This part joins a robot arm's tool face to the plate under a gripper. Datum: tool face z = 0, the gripper toward −z, angles about the axis.

Arm: four M6 threads, 8.6 mm deep, on Ø50 from 45°. A Ø63 h8 register runs from z 0 back to a shoulder at z 5. A Ø6 pin stands 6 mm out at radius 25, 0°. The register must do the centring.

Gripper plate: Ø68, with a Ø20 pilot 2 mm long. Four M4 screws reach 6 mm past its face on Ø56, at 15°, 105°, 195° and 285°. It has a slot for a Ø3 dowel at radius 28, 80°.

The gripper's lead hangs outside Ø80. Fitters hold the part with a 3 mm pin spanner. Load: 3 kg, and 36 N m peak about the axis. Wet wiping. One per arm, 600 arms a year.

Both neighbours locate on round fits about one axis, so this is a turned disc of 6061-T6, Ø67, drilled and tumbled.

Its 17 mm thickness gives the M6 screws room. Counterbores 8 mm deep sink the heads below the gripper plate, and 9 mm remains under them, so a 16 mm screw has 7 mm in the arm's thread.

A lip 3.5 mm high and 2 mm thick fits over the Ø63 register. It ends 1.5 mm short of the shoulder, so the flat faces seat first. The pin enters a radial slot 6.02 mm wide: it stops rotation but cannot fight the register. It carries 36 / 0.025 = 1,440 N, or 51 MPa in shear.

The Ø20 bore takes the plate's pilot. The M4 threads are 8 mm deep, and a tight hole beside them holds the dowel. Ten Ø3 holes round the rim take the spanner from any side. A fine groove also runs round the rim.

The part in CadQuery (millimetres):

```python
"""Gripper adapter."""

from math import cos, radians, sin
import cadquery as cq

LEAD = 0.4
DOWEL = 3
DOWEL_HOLE = 4.8
DOWEL_TIGHT, SLOT_PLAY, SLOT_ROOM = 0.02, 0.02, 0.6  # press of the dowel; a slot is so much wider and longer than its pin
TOOL_CIRCLE = 25
TOOL_REGISTER = 31.5
TOOL_PIN = 6
TOOL_ANGLES = [45, 135, 225, 315]
ADAPTER = 33.5
ADAPTER_LIP = 3.5
ADAPTER_THICK = 17
ADAPTER_LINE = 10
PLATE_PILOT = 10
PLATE_CIRCLE, PLATE_ANGLES, PLATE_DOWEL = 28, [15, 105, 195, 285], 80
PITCH = {2: 0.4, 2.5: 0.45, 3: 0.5, 4: 0.7, 6: 1, 8: 0.5, 16: 1.5}
CLEAR = {2: 2.2, 2.5: 2.9, 3: 3.4, 4: 4.5, 6: 6.6}
UNREAMED = 0.6


def polar(r, angle, z=0):
    return (r * cos(radians(angle)), r * sin(radians(angle)), z)


def revolved(points):
    """A closed outline of (r, z), turned about the Z axis."""
    return cq.Workplane("XZ").polyline(points).close().revolve(360, (0, 0, 0), (0, 1, 0))


def drilled(d, depth):
    """What a drill takes away, upwards from a mouth at the origin."""
    return revolved([(0, -1), (d / 2, -1), (d / 2, depth), (0, depth + 0.3 * d)])


def tapped(d, depth):
    drill = round(d - PITCH[d], 2)
    thread = cq.Workplane("XY", origin=(0, 0, -1)).circle(d / 2).extrude(depth + 1)
    return drilled(drill, depth + 2 * PITCH[d]).union(thread)


def doweled(d, depth):
    r = d / 2
    return revolved([(0, -1), (r, -1), (r, depth - UNREAMED), (r - 0.1, depth - UNREAMED),
                     (r - 0.1, depth), (0, depth + 0.3 * d)])


def slotted(pin, depth):
    """A dowel's free end stands in a slot that points at the axis: the spigot alone centres, and the slot's flanks take the torque."""
    slot = (cq.Workplane("XY", origin=(0, 0, -1))
            .slot2D(pin + SLOT_ROOM, pin + SLOT_PLAY)
            .extrude(depth - UNREAMED + 1))
    return drilled(pin - 0.2, depth).union(slot)


# Takes the register of ISO 9409-1-50-4-M6.
part = revolved([
    (PLATE_PILOT + LEAD, -ADAPTER_THICK),
    (ADAPTER - 0.5, -ADAPTER_THICK),
    (ADAPTER, 0.5 - ADAPTER_THICK),
    (ADAPTER, ADAPTER_LIP - 0.5),
    (ADAPTER - 0.5, ADAPTER_LIP),
    (TOOL_REGISTER + LEAD, ADAPTER_LIP),
    (TOOL_REGISTER, ADAPTER_LIP - LEAD),
    (TOOL_REGISTER, 0),
    (PLATE_PILOT + LEAD, 0),
    (PLATE_PILOT, -LEAD),
    (PLATE_PILOT, LEAD - ADAPTER_THICK),
])

line = (cq.Workplane("XY", origin=(0, 0, -ADAPTER_LINE))
        .circle(ADAPTER + 1).circle(ADAPTER - 0.5).extrude(0.6))
part = part.cut(line)

part = (part.faces("<Z").workplane(origin=(0, 0, -ADAPTER_THICK))
        .pushPoints([polar(TOOL_CIRCLE, a) for a in TOOL_ANGLES])
        .cboreHole(CLEAR[6], 11, ADAPTER_THICK - 9))

thread = tapped(4, 8)
for angle in PLATE_ANGLES:
    part = part.cut(thread.translate(polar(PLATE_CIRCLE, angle, -ADAPTER_THICK)))

part = part.cut(doweled(DOWEL - DOWEL_TIGHT, DOWEL_HOLE)
                .translate(polar(PLATE_CIRCLE, PLATE_DOWEL, -ADAPTER_THICK)))

part = part.cut(slotted(TOOL_PIN, 7)
                .rotate((0, 0, 0), (1, 0, 0), 180)
                .translate((TOOL_CIRCLE, 0, 0)))

# for a pin spanner
spanner = drilled(3, 2).rotate((0, 0, 0), (0, 1, 0), -90).translate((ADAPTER, 0, -2.5))
for angle in range(6, 360, 36):
    part = part.cut(spanner.rotate((0, 0, 0), (0, 0, 1), angle))

result = part
```
